On a gripper's jaw shaft, everything is clamped in one row by an M8 screw at each end, with about 15 kN. One gap in that row is still open. It is 86 mm long, between the steel lever that turns the shaft and the inner ring of a 6005 ball bearing.

Fill it so that the clamping force passes through and the bearing stays in place. The shaft is 25 mm in diameter and ground. The bearing's inner ring is 32 mm across at its shoulder, and nothing may touch the seat or the balls outside that. The part turns with the shaft and carries no torque. It lives in dust and gets wet at times. 800 a year.

A length of precision tube does this, sawn off and faced at both ends. It has to slip over 25 mm and stay inside 32 mm, and a stock size of 28 × 1.2 mm fits: the bore is 25.6 mm, so it slides on with 0.3 mm all round, and its end stays 2 mm inside the ring's shoulder.

The wall must stand the clamping. Its section is π × 26.8 × 1.2 = 101 mm², so 15 kN gives about 150 MPa, below the 235 MPa at which S235 yields. Aluminium of the same size would shorten three times as much under the screw.

The length is 86 mm, and the ends must be square, or the clamping would tilt the bearing's ring. A saw can leave them 0.1 mm out of square across the tube, and 15 kN shortens it by only 0.06 mm, so one side would take most of the force. It is therefore sawn slightly long and both ends are faced in a lathe, square within 0.02 mm. After facing it is tumbled to take off burrs, which would otherwise scratch the ground shaft, and blackened against rust.

CAD program (CadQuery, mm):

```python
"""Short tube."""

import cadquery as cq

BOTH = (1, -1)
JAW_BEARING = (25, 47, 12)
BLOCK_X, BLOCK = 150, (72, 68, 20)  # bearing blocks
CYLINDER_X = -52
LEVER_T = 20
TUBE_D, TUBE_WALL, TUBE_LONG = 28, 1.2, {s: BLOCK_X + BLOCK[2] / 2 - JAW_BEARING[2] - s * CYLINDER_X - LEVER_T / 2 for s in BOTH}
length = TUBE_LONG[-1]

result = (
    cq.Workplane("XY")
    .circle(TUBE_D / 2)
    .circle(TUBE_D / 2 - TUBE_WALL)
    .extrude(length)
)
```
